Each arm of a serving robot is a steel tube frame that is removed for transport and service. This piece is the arm's half of the shoulder joint; 400 a year.

It meets a steel disc, 66 mm across and 8 thick, with four M6 threads on a 40 mm square. A 6 mm dowel stands 4 mm proud at the centre. At the rear the disc has a cable slot 8 mm wide, open from 24 mm off the centre outward; the cable must pass with its plug already fitted.

On the other side stands the arm's vertical tube, 25 x 25 mm, centred on the joint and ending 25 mm above it. Screws are driven from outside through a round 68 mm hole on the same axis. Someone leaning on one end of the tray's front rim puts up to 80 N m about that axis.

The arm is welded steel, so its flange is a laser-cut S235 plate, welded to the tube and powder-coated with it. The face toward the disc and the seats of the screw heads are masked and stay bare; the disc's face must be bare too. At 60 mm square it reaches 5 mm above the tube's end, which leaves room for a weld there.

The holes are 6.6 mm. The screws lie 28.3 mm from the centre, so 80 N m is about 710 N each, which the clamped faces hold by friction as long as they are bare. At a friction of 0.15 that takes 4.7 kN of clamping force per screw, and an M6 of class 8.8 gives about 9 kN at 10 N m. Screws this short stretch by only about 0.02 mm, so powder coat in the joint would creep and let them go slack. Their heads clear the tube's sides by 2.5 mm, so the welds beside them must stay small.

5 mm of thickness takes the dowel's 4 mm without it touching the tube. The 6.3 mm centre hole locates the arm while the screws go in. The cable notch is open at the rear edge, 8 wide and 6 deep, so the cable is laid in sideways and its plug never has to pass a hole.

CAD program (FreeCAD, mm):

```python
"""Arm flange."""

import FreeCAD as App
import Part
from FreeCAD import Vector

CLEAR = {3: 3.4, 4: 4.5, 5: 5.5, 6: 6.6, 8: 9, 10: 11}  # clearance holes
CABLE_NOTCH_R = 28
CABLE_NOTCH_W = 8
ARM_FLANGE, ARM_FLANGE_T, ARM_BOLTS, DOWEL_D = 60, 5, 40, 6


def cable_notch():
    """Open to the rear, so that the cable is laid in with its plug on."""
    r = CABLE_NOTCH_W / 2
    x0 = -CABLE_NOTCH_R - CABLE_NOTCH_W
    x1 = -CABLE_NOTCH_R
    a, b = Vector(x0, -r, 0), Vector(x1, -r, 0)
    c, d = Vector(x1, r, 0), Vector(x0, r, 0)
    wire = Part.Wire([
        Part.LineSegment(a, b).toShape(),
        Part.Arc(b, Vector(x1 + r, 0, 0), c).toShape(),
        Part.LineSegment(c, d).toShape(),
        Part.LineSegment(d, a).toShape(),
    ])
    return Part.Face(wire).extrude(Vector(0, 0, ARM_FLANGE_T))


flange = Part.makeBox(ARM_FLANGE, ARM_FLANGE, ARM_FLANGE_T,
                      Vector(-ARM_FLANGE / 2, -ARM_FLANGE / 2, 0))
corners = [e for e in flange.Edges if abs(e.Length - ARM_FLANGE_T) < 1e-6]
flange = flange.makeFillet(8, corners)

for x in (-ARM_BOLTS / 2, ARM_BOLTS / 2):
    for y in (-ARM_BOLTS / 2, ARM_BOLTS / 2):
        flange = flange.cut(Part.makeCylinder(CLEAR[6] / 2, ARM_FLANGE_T, Vector(x, y, 0)))
flange = flange.cut(Part.makeCylinder(DOWEL_D / 2 + 0.15, ARM_FLANGE_T))
flange = flange.cut(cable_notch())

result = flange
Part.show(result)
```
